- Two of these, one each side, carry a truck's tiller post on its hinge, limit its swing and work a brake switch each.
- Datum: the hinge axis, tiller upright. The post swings 75° away from the truck.
- Hinge hub: 24 mm outside, welded in.
- Post: 60 mm deep, its lower end 60 above the hinge, its back 28 to the truck's side. Welded on.
- A fixed 8 mm pin lies 27 from the hinge, 10° below level on the truck's side. It stops both ends of the swing.
- A switch roller rides directly below the hinge. It needs 2.5 mm of lift: released when upright and when nearly right down, pressed between.
- Worst load: 400 N on the grips, 234 above the hinge.
- 600 a year.

One flat plate can do all three jobs, because hinge, stop and switch timing all lie in the same plane. A laser cuts them together, so their angles can't drift apart in assembly.

The rim has a radius of 38 mm and two dips to 35.5, with sloped flanks for the roller. One dip is centred for the upright tiller. The other lies 72° round, so its floor is under the roller from 65° of swing to the end.

A curved slot at 27 mm radius spans 75° and ends on the pin. It is 8.4 wide for free running. Leaning on the grips gives 400 × 234 / 27 = 3.5 kN, or 1.7 kN per plate. On 8 × 4.76 mm that is 46 N/mm², easy for S355. Between slot and dip 4.3 mm of metal remains.

Above the disc the plate runs up at the post's full 60 mm depth for the weld. Tumbling breaks the edges.

The model, in FreeCAD:

```python
"""Tiller cam. About the hinge: its rim works a roller switch, and the ends of its slot are the tiller's stops."""

import math
import FreeCAD as App
import Part
from FreeCAD import Vector

T5 = 4.76
HINGE_Z = 730
TILLER_RANGE = 75
POST_DEPTH = 60
POST_BACK = 28
POST_Z = 790
CAM_R, CAM_LOW_R, TILLER_STOP_R, TILLER_STOP_ANGLE, TILLER_HUB_D = 38, 35.5, 27, -10, 24


def polar(r, degrees, origin=Vector(0, 0, 0)):
    return origin + Vector(r * math.cos(math.radians(degrees)), r * math.sin(math.radians(degrees)), 0)


def plate(edges):
    """A plate of thickness T5 on the closed outline of edges."""
    return Part.Face(Part.Wire(edges)).extrude(Vector(0, 0, T5))


front, top = POST_BACK - POST_DEPTH, POST_Z - HINGE_Z

# the cylinder's seam is turned into the lower notch
cam = Part.makeCylinder(CAM_R, T5).rotated(Vector(0, 0, 0), Vector(0, 0, 1), 270)
for middle in (270, 270 - TILLER_RANGE + 3):  # upright and right down, both switches open, and the safety relay closes the brake
    low = Part.Arc(polar(CAM_LOW_R, middle - 7), polar(CAM_LOW_R, middle), polar(CAM_LOW_R, middle + 7)).toShape()
    sides = Part.makePolygon([
        polar(CAM_LOW_R, middle + 7),
        polar(CAM_R + 1, middle + 17),
        polar(2 * CAM_R, middle),
        polar(CAM_R + 1, middle - 17),
        polar(CAM_LOW_R, middle - 7),
    ])
    cam = cam.cut(plate([low] + sides.Edges))

corners = [(1 - CAM_R, 0), (POST_BACK, 0), (POST_BACK, top), (front, top), (front, top - 20)]
post = plate(Part.makePolygon([Vector(x, y, 0) for x, y in corners + corners[:1]]).Edges)
bend = Vector(front, top - 20, T5 / 2)
post = post.makeFillet(10, [e for e in post.Edges if e.CenterOfMass.distanceToPoint(bend) < 0.01])
cam = cam.fuse(post).removeSplitter()

cam = cam.cut(Part.makeCylinder(TILLER_HUB_D / 2 + 0.1, T5))

start, end = TILLER_STOP_ANGLE, TILLER_STOP_ANGLE - TILLER_RANGE
half = 8.4 / 2
outer, inner = TILLER_STOP_R + half, TILLER_STOP_R - half
slot = plate([
    Part.Arc(polar(outer, start), polar(outer, (start + end) / 2), polar(outer, end)).toShape(),
    Part.Arc(polar(outer, end), polar(half, end - 90, polar(TILLER_STOP_R, end)), polar(inner, end)).toShape(),
    Part.Arc(polar(inner, end), polar(inner, (start + end) / 2), polar(inner, start)).toShape(),
    Part.Arc(polar(inner, start), polar(half, start + 90, polar(TILLER_STOP_R, start)), polar(outer, start)).toShape(),
])
cam = cam.cut(slot)

result = cam
Part.show(result)
```
